- Job: press on the hollow side of a receptacle's neutral blade and carry about 15 A.
- Datum: plug axis, flange front (depths run back) and the pole's radial line.
- Fixing: on another spring's tab, face at radius 19.2; two 2 mm rivets at depth 32.8, 4.4 mm apart. That spring crosses inward down to depth 26.8; pass behind it.
- Blade: inner face at radius 11.8, slot edge at radius 11.4; wanted force 12 to 25 N.
- The blade's key sweeps clockwise at radius 9.2 to 11.4 and comes within 2° of the pole's line. The blade covers the 16° clockwise of that line both before and after the turn.
- Stop: a tube of 16.2 mm diameter on the axis.
- Sides: a wall 6 mm to each side of the pole's line, from radius 14.1 outward; tab and run pass between the two.
- 50,000 a year. Three other poles without a key need 150,000 with the leaf on the line; one design should serve both.

The key rules out a leaf on the pole's line: a 4 mm tip there reaches about 10° to each side, into the key's path. So the leaf is turned 16° clockwise about the plug's axis, while the tab stays square on its rivets. A flat run, wider on one side, joins the two. With the turn set to zero the same shape serves the other poles.

It is half-hard brass C260, 1 mm thick, from a progressive die. The run passes at depth 27 to 28, just behind the other spring. The leaf then goes forward 15.6 mm, leaning 8° outward and tapering from 8 to 4 mm.

A 0.6 mm dimple touches the blade, so no edge scrapes. At an estimated 18 N the heel sees 18 × 14.6 / (8 × 1² / 6) ≈ 200 MPa. Just beyond it the run narrows to 6 mm at its shoulder, and sees 18 × 14.6 / (6 × 1² / 6) ≈ 260 MPa; half-hard C260 yields at about 360 MPa. The tip flares 60° and ends 1.2 mm inside the slot's edge, which gives the blade a slope to land on.

CAD program (OpenSCAD, mm):

```openscad
// Neutral contact spring. Its tab lies on the outer leaf's; it passes behind the blade's tip, and leans on the blade's hollow side with a dimple.

$fn = 96;
eps = 0.01;

PLATE_R = 22.2;
PLATE_T = 2;
RIVET_HOLE = 2.1;
RIVET_DEPTH = 32.8;
RIVET_PITCH = 4.4;
LEAF_T = 1;
TAB_W = 10.4;
TAB_END = 35.8;
FLARE_R = 1.6;
DIMPLE_BACK = 2.4;
INNER_TAB = 6.8;
INNER_RUN = 6;
INNER_LEAN = 8;
INNER_L = 15.6;
INNER_FLARE = [60, 1.6];
INNER_W = 8;
INNER_TIP_W = 4;
SHOULDER_R = 12.4;
DIMPLE_H = 0.6;
NEUTRAL_TURN = -16;  // the neutral's inner leaf stands clear of the path of the blade's key

INNER_KNEE = [PLATE_R - PLATE_T - 3 * LEAF_T, INNER_TAB - TAB_END + 1.5 * LEAF_T];
INNER_HEEL = [INNER_KNEE.x - INNER_RUN, INNER_KNEE.y];

function polar(r, angle) = [r * cos(angle), r * sin(angle)];

function turned(p, angle) =
    [p.x * cos(angle) - p.y * sin(angle), p.x * sin(angle) + p.y * cos(angle)];

// The points and headings along one step of a bent strip's middle line.
function step_path(point, heading, thickness, step) =
    is_list(step)
        ? let (
            angle = step[0],
            r = sign(angle) * (step[1] + thickness / 2),
            centre = point + polar(r, heading + 90),
            n = ceil(abs(angle) * $fn / 360)
        )
        [for (k = [0:n]) let (h = heading + angle * k / n) [centre - polar(r, h + 90), h]]
        : [[point, heading], [point + polar(step, heading), heading]];

// The whole middle line, from the i-th step on.
function middle_line(point, heading, thickness, steps, i = 0) =
    i == len(steps)
        ? [[point, heading]]
        : let (
            path = step_path(point, heading, thickness, steps[i]),
            last = path[len(path) - 1]
        )
        concat(
            [for (k = [0:len(path) - 2]) path[k]],
            middle_line(last[0], last[1], thickness, steps, i + 1)
        );

// The section of a bent strip from its middle line; a step is a flat length or [angle, inside radius].
module bent(start, heading, thickness, steps) {
    path = middle_line(start, heading, thickness, steps);
    polygon(concat(
        [for (p = path) p[0] - polar(thickness / 2, p[1] + 90)],
        [for (k = [len(path) - 1:-1:0]) path[k][0] + polar(thickness / 2, path[k][1] + 90)]
    ));
}

// A strip of the child section, centred across the XZ plane.
module strip(width) {
    rotate([90, 0, 0])
        linear_extrude(height = width, center = true)
            children();
}

// A 45 degree cone with a rounded top; its foot reaches eps below z = 0.
module dimple(height, thickness) {
    r = thickness / 2;
    flat_r = r - r * tan(22.5);
    rotate_extrude()
        polygon(concat(
            [[0, -eps], [r + height, -eps], [r + height, 0]],
            [for (k = [0:12]) [flat_r, height - r] + polar(r, 45 + 45 * k / 12)],
            [[0, height]]
        ));
}

// Places children at the root of a leaf's straight part, after the bend that begins at heel; x runs up the strip, z toward the blade.
module upright(heel, lean) {
    r = 1.5 * LEAF_T;
    translate([heel.x - r * cos(lean), 0, heel.y + r + r * sin(lean)])
        rotate([180, lean - 90, 0])
            children();
}

// The corners of the inner leaf's flat run, from its heel round by its tab; the heel's edge reaches eps into the leaf.
function inner_run(turn) =
    let (x = INNER_HEEL.x, y = INNER_W / 2)
    [
        turned([x - eps, eps - y], turn),
        turned([x, -y], turn),
        [SHOULDER_R, -TAB_W / 2],
        [INNER_KNEE.x, -TAB_W / 2],
        [INNER_KNEE.x, TAB_W / 2],
        turned([x, y], turn),
        turned([x - eps, y - eps], turn)
    ];

// the leaf, narrowing to its tip
module waste() {
    for (side = [0, 1])
        mirror([0, side, 0])
            linear_extrude(height = 2 * INNER_W, center = true)
                polygon([
                    [0, INNER_W / 2],
                    [0, INNER_W / 2 + eps],
                    [TAB_END, INNER_W / 2 + eps],
                    [TAB_END, INNER_TIP_W / 2],
                    [INNER_L, INNER_TIP_W / 2]
                ]);
}

module leaf() {
    difference() {
        union() {
            strip(INNER_W)
                bent(INNER_HEEL, 180, LEAF_T, [
                    [-90 - INNER_LEAN, LEAF_T],
                    INNER_L,
                    [INNER_FLARE[0], FLARE_R],
                    INNER_FLARE[1]
                ]);
            // the dimple, raised from the leaf's face and sunk into its back
            upright(INNER_HEEL, INNER_LEAN)
                translate([INNER_L - DIMPLE_BACK, 0, LEAF_T / 2])
                    dimple(DIMPLE_H, LEAF_T);
        }
        upright(INNER_HEEL, INNER_LEAN) {
            waste();
            translate([INNER_L - DIMPLE_BACK, 0, -LEAF_T / 2])
                dimple(DIMPLE_H, LEAF_T);
        }
    }
}

// the flat run and the tab
module run() {
    translate([0, 0, INNER_HEEL.y - LEAF_T / 2])
        linear_extrude(height = LEAF_T)
            polygon(inner_run(NEUTRAL_TURN));
}

module tab() {
    strip(TAB_W)
        bent(INNER_KNEE - [eps, 0], 0, LEAF_T, [eps, [-90, LEAF_T], INNER_TAB]);
}

module rivet_holes() {
    for (side = [-1, 1])
        translate([0, side * RIVET_PITCH / 2, -RIVET_DEPTH])
            rotate([0, 90, 0])
                cylinder(d = RIVET_HOLE, h = PLATE_R);
}

difference() {
    union() {
        rotate([0, 0, NEUTRAL_TURN]) leaf();
        run();
        tab();
    }
    rivet_holes();
}
```
